This is the working half of a soft gripper. It closes a vacuum chamber from below and grips tubs from inside.

1. Enter straight bores of 126 mm and grip up to 135 mm, using at most 80 mm of depth.
2. Hold 1 kg at 5 m/s² upward at 25 kPa of vacuum, friction 0.8. At 70 kPa press no more than 50 N at any contact.
3. Let go by itself when vented.
4. The roof is a separate piece, bonded on. From the joint face, it is 94 mm across at 0 and 89 mm at 18 mm up. Its bonding groove spans 85.4 to 90.6 mm diameter, 5.3 mm deep, the outer side leaning in 0.7 mm. Its underside, 5 mm below the joint, can stop moving rubber.
5. Tubs reach 80 °C; one million picks.
6. 3,000 a year.

Suction has to become an outward push, so I let the chamber's floor drive rocking pads. The floor is 4 mm thick. Round it a cone, 4.5 thinning to 3 mm, rises to a 4 mm wall. Four webs under the cone carry upright pads; when the floor lifts, the webs rock about the rim and the pad tops swing out. Vented, the rubber springs back.

Each pad needs 14.8 / (4 × 0.8) = 4.6 N. I estimate 7 N at 135 mm and 25 kPa, and 42 N at 126 mm and 70 kPa, both to be tested. Three pads sharing that total would press 56 N.

The pads are 70 mm tall and 11 mm thick on a 125 mm circle. Mould ridges make it 125.3 mm, so entry is close and the pads' lower ends, which go in first, are rounded at 5 mm. The crowns are rounded for the way out. Roots are blended at 2 mm against tearing.

It is compression-moulded silicone, about 55 Shore A, for the heat. A 2 mm tongue fits the roof's groove, 10 mm above the bottom of the slots behind the pads, clear of the hinge.

The model, in build123d:

```python
"""Body, roof side up. Z = 0 is the underside of the floor; the joint face with the roof is at Z = 40."""

import functools
import math
from build123d import *

PADS = 4
PAD_R = 62.5
PAD_T = 11
PAD_H = 70
PAD_ARC = 41
CROWN_R = 3.5
HEEL_R = 5
PAD_EDGE_R = 2.5
SLOT_Z = 30
SLOT_R = 2
ROOT_R = 2
WEB_TIP_R = 15
PARTING_Z = 24
CROWN_LINE_Z = 66
WITNESS, WITNESS_W, WITNESS_SLOPE = 0.15, 1.2, 20  # low ridges where the plates of the mould meet
HUB_R = 47
HUB_TOP_R = 44.5
HUB_H = 58
SEAM_Z = 40
SEAM_V = 0.1
KNEE_Z = 19
KNEE_R = 8
FLOOR_R = 24
FLOOR_T = 4
CONE_FOOT_T, CONE_KNEE_T = 4.5, 3  # the cone folds between the webs, and is thickest where it folds most
WALL_T = 4  # the hinge of the pads, even from knee to seam
FOLD_R = 4
TONGUE_T, TONGUE_H = 2, 5  # stands in a groove of the roof, so that the whole bond lies above the hinge
CHAMFER = 0.5
PAD_IN_R = PAD_R - PAD_T
BORE_R = HUB_R - WALL_T
HUB_LEAN = (HUB_R - HUB_TOP_R) / (HUB_H - SEAM_Z)
TONGUE_R = BORE_R + TONGUE_T
TONGUE_TOP = SEAM_Z + TONGUE_H


def corners(sketch, *points):
    """The corners of a half section that lie at these (r, z)."""
    return [v for v in sketch.vertices() if any(math.dist((v.X, v.Y), p) < 0.01 for p in points)]


@functools.cache
def finger():
    """One pad on its wedge of a web, centred on +X."""
    with BuildPart() as part:
        with BuildSketch(Plane.XZ.rotated((0, 0, -PAD_ARC / 2))) as side:
            Polygon((WEB_TIP_R, 0), (PAD_R, 0), (PAD_R, PAD_H), (PAD_IN_R, PAD_H), (PAD_IN_R, SLOT_Z), (WEB_TIP_R, SLOT_Z), align=None)
            fillet(corners(side, (PAD_R, PAD_H), (PAD_IN_R, PAD_H)), CROWN_R)
            fillet(corners(side, (PAD_R, 0)), HEEL_R)
            fillet(corners(side, (PAD_IN_R, SLOT_Z)), SLOT_R)
        revolve(axis=Axis.Z, revolution_arc=PAD_ARC)
        flanks = [f for f in part.faces().filter_by(GeomType.PLANE) if abs(f.normal_at().Z) < 0.01]
        fillet([e for f in flanks for e in f.edges() if math.hypot(e.center().X, e.center().Y) > WEB_TIP_R + 1], PAD_EDGE_R)
    return part.part


@functools.cache
def chamber():
    """The room inside the body"""
    slope = math.atan2(KNEE_Z, HUB_R - FLOOR_R)
    heel = (FLOOR_R + (FLOOR_T - CONE_FOOT_T / math.cos(slope)) / math.tan(slope), FLOOR_T)
    knee = (BORE_R, CONE_KNEE_T / math.cos(slope) + (BORE_R - FLOOR_R) * math.tan(slope))
    with BuildPart() as room:
        with BuildSketch(Plane.XZ) as half:
            Polygon((0, FLOOR_T), heel, knee, (BORE_R, TONGUE_TOP), (0, TONGUE_TOP), align=None)
            fillet(corners(half, heel), KNEE_R)
            fillet(corners(half, knee), FOLD_R)
        revolve(axis=Axis.Z)
    return room.part


@functools.cache
def body_outside():
    with BuildPart() as body:
        # Bowl of the hub, with the tongue on its rim
        tip = (TONGUE_R - HUB_LEAN * TONGUE_H, TONGUE_TOP)
        with BuildSketch(Plane.XZ) as half:
            Polygon(
                (0, 0), (FLOOR_R, 0), (HUB_R, KNEE_Z), (HUB_R, SEAM_Z - SEAM_V), (HUB_R - SEAM_V, SEAM_Z),
                (TONGUE_R, SEAM_Z), tip, (0, TONGUE_TOP),
                align=None,
            )
            fillet(corners(half, (FLOOR_R, 0), (HUB_R, KNEE_Z)), KNEE_R)
            fillet(corners(half, (TONGUE_R, SEAM_Z), tip), CHAMFER)
        revolve(axis=Axis.Z)
        # Pads, blended in at their roots against tearing
        with PolarLocations(0, PADS):
            add(finger())
        fillet(body.edges(Select.NEW), ROOT_R)
        # Witness lines round the waist and under the crowns
        for z in (PARTING_Z, CROWN_LINE_Z):
            for face in section(body.part, Plane.XY.offset(z), mode=Mode.PRIVATE).faces():
                extrude(Face(face.outer_wire().offset_2d(WITNESS)), amount=WITNESS_W / 2, both=True, taper=WITNESS_SLOPE)
    return body.part


with BuildPart() as body:
    add(body_outside())
    add(chamber(), mode=Mode.SUBTRACT)

result = body.part
```
